- We need 200,000 a year of the cover that closes the spool bore of a small air valve and backs its return spring.
- Datum: centre of the body's end face, which is 18 mm wide (y) and 27 mm high (z). The bore's mouth is 7.6 mm.
- The body has two blind M2.5 threads, 4.7 mm deep, at y -3.9, z 8.9 and y 6.25, z -10.5.
- The spring is 6.6 mm outside and needs its seat 5.0 mm out from the face. It pushes with up to 8.6 N.
- The spool's 5.1 mm spigot comes out to 4.55 mm and must not touch.
- Supply air fills the space inside: 8 bar in use, 12 bar at proof. No leak is allowed at the face.
- Room: 20 mm wide, 10 mm out from the face with screw heads, and nothing below the body's underside.
- Surroundings 0 to 50 °C, in a machine.

The cap has a deep pocket, a seal seat and screw seats at different heights, all open along one axis. Zinc die casting forms them in one shot; paint protects the outside.

The spring pocket is 7.6 mm wide at the mouth and tapers to about 7.1 mm, still clear of the spring. Its floor is 1.0 mm thick. At 12 bar it sees about 0.75 x 1.2 x 3.54² = 11 MPa.

An 8 x 1 O-ring lies in a seat 10 mm wide and 0.75 mm deep, squeezed by a quarter. Air on that circle plus the spring gives 78.5 x 1.2 + 8.6 = 103 N, shared by two M2.5 x 8 screws.

Two corners drop to a 2.8 mm flange. On that, the screws would enter 5.2 mm and run out of thread. Raised seats at 4.4 mm leave 3.6 mm of engagement. The other two corners are cored from behind, with 1.25 mm walls at the face, so that no thick lump is left.

The model, in build123d:

```python
"""End cap."""

from build123d import *

BODY_W = 18
BODY_H = 27
TOP = BODY_H / 2
CAP_SCREWS = [(-3.9, 8.9), (6.25, -10.5)]  # y and z of the body's two threads
CAP_T, CAP_FLANGE, CAP_NOTCH_W, CAP_NOTCH_H, CAP_WALL, CAP_HOLE, CAP_DRAFT = 6, 2.8, 7, 7.3, 1.25, 2.8, 1.5
CAP_SEAT, CAP_SEAT_R = 4.4, 2.2  # a raised seat under each screw's head
SPRING_POCKET, POCKET_DEPTH, CAP_RING_SEAT, CAP_RING_ROOM = 7.6, 5, 10, 0.75
CUT = Mode.SUBTRACT


def drafted(plane, width, height, radius, depth, angle):
    """A rounded block that narrows away from its plane."""
    with BuildPart() as p:
        with BuildSketch():
            RectangleRounded(width, height, radius)
        extrude(amount=depth)
        draft(p.faces() - p.faces().filter_by(Plane.XY), Plane.XY, angle if depth > 0 else -angle)
    return plane * p.part


corners = [(BODY_W / 2 * y / abs(y), TOP * z / abs(z)) for y, z in CAP_SCREWS]
with BuildPart() as p:
    add(drafted(Plane.YZ, BODY_W, BODY_H, 0.6, CAP_T, CAP_DRAFT))
    fillet(p.faces().sort_by(Axis.X)[-1].edges(), 0.3)
    for y, z in corners:
        add(Pos(CAP_T, y, z) * drafted(Plane.YZ, 2 * CAP_NOTCH_W, 2 * CAP_NOTCH_H, 2, CAP_FLANGE - CAP_T, CAP_DRAFT), mode=CUT)
    for y, z in CAP_SCREWS:
        add(Pos(0, y / 2, z / 2) * drafted(Plane.YZ, abs(y) + 2 * CAP_SEAT_R, abs(z) + 2 * CAP_SEAT_R, CAP_SEAT_R, CAP_SEAT, CAP_DRAFT))
    with BuildSketch(Plane.YZ.offset(CAP_SEAT)):
        with Locations(CAP_SCREWS):
            Circle(CAP_SEAT_R + 0.2)
    extrude(amount=CAP_T, taper=-2 * CAP_DRAFT, mode=CUT)
    with BuildSketch(Plane.YZ) as pockets:  # spring pocket and two corings
        Rectangle(BODY_W - 2 * CAP_WALL, BODY_H - 2 * CAP_WALL)
        with Locations(corners):
            Rectangle(2 * (CAP_NOTCH_W + CAP_WALL), BODY_H + CAP_WALL, mode=CUT)
        Rectangle(BODY_W, CAP_WALL, mode=CUT)
        Circle(CAP_RING_SEAT / 2 + CAP_WALL, mode=CUT)
        fillet(pockets.vertices(), 0.8)
        Circle(SPRING_POCKET / 2)
    extrude(amount=POCKET_DEPTH, taper=2 * CAP_DRAFT, mode=CUT)
    fillet(p.edges(Select.LAST).group_by(Axis.X)[-1], 0.3)
    with BuildSketch(Plane.YZ):
        with Locations(CAP_SCREWS):
            Circle(CAP_HOLE / 2)
    extrude(amount=CAP_SEAT, taper=-CAP_DRAFT, mode=CUT)
    with BuildSketch(Plane.YZ):
        Circle(CAP_RING_SEAT / 2)
    extrude(amount=CAP_RING_ROOM, taper=2 * CAP_DRAFT, mode=CUT)

result = p.part
```
